- Body of a linear drive: holds a motor in line with a ball screw and carries the drive's pull. 10 a year, two per product.
- Datum: upper rim; depths go down from it.
- Cap on the rim: 39 mm across, 30.15 mm spigot 3 mm long, six M2.5 screws on a 34.6 mm circle.
- Motor: 30 x 64 mm, front face at 72.5, 12 mm pilot, four M3 threads on a 19 mm circle; leads leave at its back, at 8.5.
- Coupling: 19 mm across, from 79.5 to 101.5, with clamp screws at 82.7 and 98.3 that must be reached from the side.
- Bearing ring, 26.8 mm across, rests upward against the housing at 107.5.
- Bearing block below it: M28 x 1 thread from 111.3 to 115.3; its shoulder at 117.3 must stay clear.
- On one drive a lead clamp sits at 20.5 with two M2.5 screws, 58 deg apart.
- Force: 2360 N pull; torque 0.43 N m.

Motor and screw must share one axis, so the pilot bore and the bearing thread are cut in one chucking. That makes it a turned piece, in 7075-T6.

The motor stands on a 3 mm bulkhead. The bore below is 25 mm, just enough for the heads of the four M3 screws, which reach 24.5 mm. The outside steps from 36 to 32 mm there.

Four windows beside the coupling reach its clamp screws. Four longer ones bare the motor to the air, and two short ones let its leads out. They cost little strength: between the lower windows 170 mm² remain, and 2360 / 170 = 14 MPa.

The rim widens to 39 mm, because the cap's screws need wall outside the motor's bore. The lower end stops at 116.5, 0.8 mm short of the block's shoulder, so the block tightens on the bearings alone.

CAD program (CadQuery, mm):

```python
"""Motor housing. The motor stands on the bulkhead; the windows under it reach the coupling's clamp screws.
z points up, and z = 0 lies 22.5 above the upper rim."""

import cadquery as cq

PITCH = {2.5: 0.45}
CLEAR = {3: 3.4}
FINE = 1  # pitch of the large threads in the drives
LEAD_IN = 0.3
COLLAR_D, HOUSING_D, SLEEVE_D = 39, 36, 32
HOUSING_TOP = -22.5
COLLAR_END = -31
HOUSING_STEP = -98
HOUSING_END = -139
CAP_CIRCLE, MOTOR_CIRCLE = 34.6, 19
MOTOR_FACE = -95
MOTOR_PILOT = 12
MOTOR_ROOM, COUPLING_ROOM = 30.2, 25
HOUSING_SLOTS, SLOT_W, LEAD_SLOT = [(-88, -48), (-127, -102)], 10, (-38, -26)
CLAMP_AT = 285
CLAMP_Z = -43
CLAMP_ANGLES = (16, 29, 39)
RETAINER_Z = (-133, -130)
BLOCK_THREAD = 28
HOUSING = [
    # outside, from the top down
    (COLLAR_D / 2 - LEAD_IN, HOUSING_TOP),
    (COLLAR_D / 2, HOUSING_TOP - LEAD_IN),
    (COLLAR_D / 2, COLLAR_END),
    (HOUSING_D / 2, COLLAR_END - 1.5),
    (HOUSING_D / 2, HOUSING_STEP + 0.8),
    (HOUSING_D / 2 - 0.8, HOUSING_STEP),
    (SLEEVE_D / 2, HOUSING_STEP),
    (SLEEVE_D / 2, HOUSING_END + LEAD_IN),
    (SLEEVE_D / 2 - LEAD_IN, HOUSING_END),
    # inside, from the bottom up
    (BLOCK_THREAD / 2, HOUSING_END),
    (BLOCK_THREAD / 2, RETAINER_Z[1] - 1.8),
    ((BLOCK_THREAD - FINE) / 2, RETAINER_Z[1] - 1.8),
    ((BLOCK_THREAD - FINE) / 2, RETAINER_Z[1]),
    (COUPLING_ROOM / 2, RETAINER_Z[1]),
    (COUPLING_ROOM / 2, HOUSING_STEP),
    (MOTOR_PILOT / 2, HOUSING_STEP),
    (MOTOR_PILOT / 2, MOTOR_FACE),
    (MOTOR_ROOM / 2, MOTOR_FACE),
    (MOTOR_ROOM / 2, HOUSING_TOP - LEAD_IN),
    (MOTOR_ROOM / 2 + LEAD_IN, HOUSING_TOP),
]


def slot(plane, z0, z1, width):
    """A pair of opposite slots through a tube's wall."""
    return (
        cq.Workplane(plane, origin=(0, 0, (z0 + z1) / 2))
        .slot2D(z1 - z0, width, 90)
        .extrude(COLLAR_D, both=True)
    )


def bores(z, circle, count, start, d, depth):
    """A ring of holes from the height z downward."""
    return (
        cq.Workplane("XY", origin=(0, 0, z))
        .polarArray(circle / 2, start, 360, count)
        .circle(d / 2)
        .extrude(-depth)
    )


part = cq.Workplane("XZ").polyline(HOUSING).close().revolve(360, (0, 0), (0, 1))

for z0, z1 in HOUSING_SLOTS:
    part = part.cut(slot("XZ", z0, z1, SLOT_W)).cut(slot("YZ", z0, z1, SLOT_W))
part = part.cut(slot("XZ", *LEAD_SLOT, SLOT_W))

# blind threads, with their tap drill two pitches deeper
part = part.cut(bores(HOUSING_TOP, CAP_CIRCLE, 6, 0, 2.5, 5.8))
part = part.cut(bores(HOUSING_TOP, CAP_CIRCLE, 6, 0, 2.5 - PITCH[2.5], 5.8 + 2 * PITCH[2.5]))

part = part.cut(bores(MOTOR_FACE, MOTOR_CIRCLE, 4, 45, CLEAR[3], MOTOR_FACE - HOUSING_STEP))

clamp_bore = cq.Workplane("YZ", origin=(HOUSING_D / 2, 0, CLAMP_Z)).circle(2.5 / 2).extrude(-4)
for hand in (-1, 1):
    part = part.cut(clamp_bore.rotate((0, 0, 0), (0, 0, 1), CLAMP_AT + hand * CLAMP_ANGLES[1]))

result = part
```
